Please design the plate that closes the mechanism of a ratchet cable cutter. It keeps the moving blade's toothed rim from lifting and steadies the outer ends of two pins.

Datum: the blade's pivot; heights are from the shearing plane. The cover seats at 5.8 mm, on the shoulders of pins at (66.3, -11.5) and (94.5, -33), on a 10 mm post at (54.5, -36.2), and on a spacer at (76, -27.3), where an M6 bolt clamps it. The pins' necks are 6.95 mm, and their clip grooves begin 5.3 mm above the seat.

The rim has a radius of 60 mm, and its tip swings into the gap across the line from (61.8, 3.3) to (49.3, -18.6). The rear pin pushes sideways with up to 4 kN. Rolled plate may be 0.25 mm over size. 10,000 a year.

The grooves allow 5.3 mm and the plate may run 0.25 mm thick, so 5 mm is the nominal size that always fits under the clips. Bearing at the rear pin is 4 kN / (6.95 × 5 mm) = 115 MPa, well inside S355, so the cover needs no hardening or grinding. It is blanked, drilled and reamed, milled on the wing and along the entry edge, and blackened.

The two pin holes are reamed to 7 mm for a close fit on the necks. The bolt hole is 6.2 mm, loose, because the pins locate the plate.

The inner edge reaches in to a radius of about 51 mm, so up to 9 mm of the rim runs beneath it. A 1 mm chamfer on the underside of the entry edge guides the blade's tip into the gap. Beyond a crease the outer face slopes at 9°, and the wing thins to about 2.4 mm at its edge.

The part in CadQuery (millimetres):

```python
"""Cover. Plan origin: the blade's pivot; z = 0: the cover's underside, 5.8 mm above the shearing plane."""

import math

import cadquery as cq

COVER = 5
RUN = 0.1
SPACER_BORE = 6.2
FRONT_PIN, REAR_PIN = (66.3, -11.5), (94.5, -33)
PIN_NECK = 7
COVER_BOLT = (76, -27.3)
CHAMFER = 1
COVER_LEAD = ((61.8, 3.3), (49.3, -18.6))
COVER_OUTLINE = [(61.8, 3.3, 4.5), (42.5, -30.5, 12), (32.5, -39.5, 5), (36, -46, 6), (57.5, -55.5, 4), (66.5, -42.3, 13),
                 (101, -44.5, 6), (106.5, -36.5, 6), (106, -31, 4)]
CREASE, CREASE_TURN, WING_SLOPE = (42.5, -30.5), -26, 9


def outline(corners, height):
    """A plate from corners with their radii."""
    plate = cq.Workplane("XY").polyline([c[:2] for c in corners]).close().extrude(height)
    for x, y, radius in corners:
        corner = cq.selectors.NearestToPointSelector((x, y, height / 2))
        plate = plate.edges("|Z").edges(corner).fillet(radius)
    return plate


def lead_in(ends):
    """What a chamfer along a straight edge takes off the face at z = 0."""
    (x0, y0), (x1, y1) = ends
    width = 2 * CHAMFER + RUN / 2
    return (
        cq.Workplane("XY")
        .center((x0 + x1) / 2, (y0 + y1) / 2)
        .slot2D(math.dist(*ends) + width, width, math.degrees(math.atan2(y1 - y0, x1 - x0)))
        .extrude(CHAMFER, taper=45)
    )


above_wing = (
    cq.Workplane("XY", origin=(*CREASE, COVER))
    .transformed(rotate=(0, 0, CREASE_TURN))
    .transformed(rotate=(WING_SLOPE, 0, 0))
    .rect(200, 200)
    .extrude(50)
)

result = (
    outline(COVER_OUTLINE, COVER)
    .faces(">Z").workplane(origin=(0, 0, COVER))
    .pushPoints([FRONT_PIN, REAR_PIN]).hole(PIN_NECK)
    .pushPoints([COVER_BOLT]).hole(SPACER_BORE)
    .cut(lead_in(COVER_LEAD))
    .cut(above_wing)
)
```
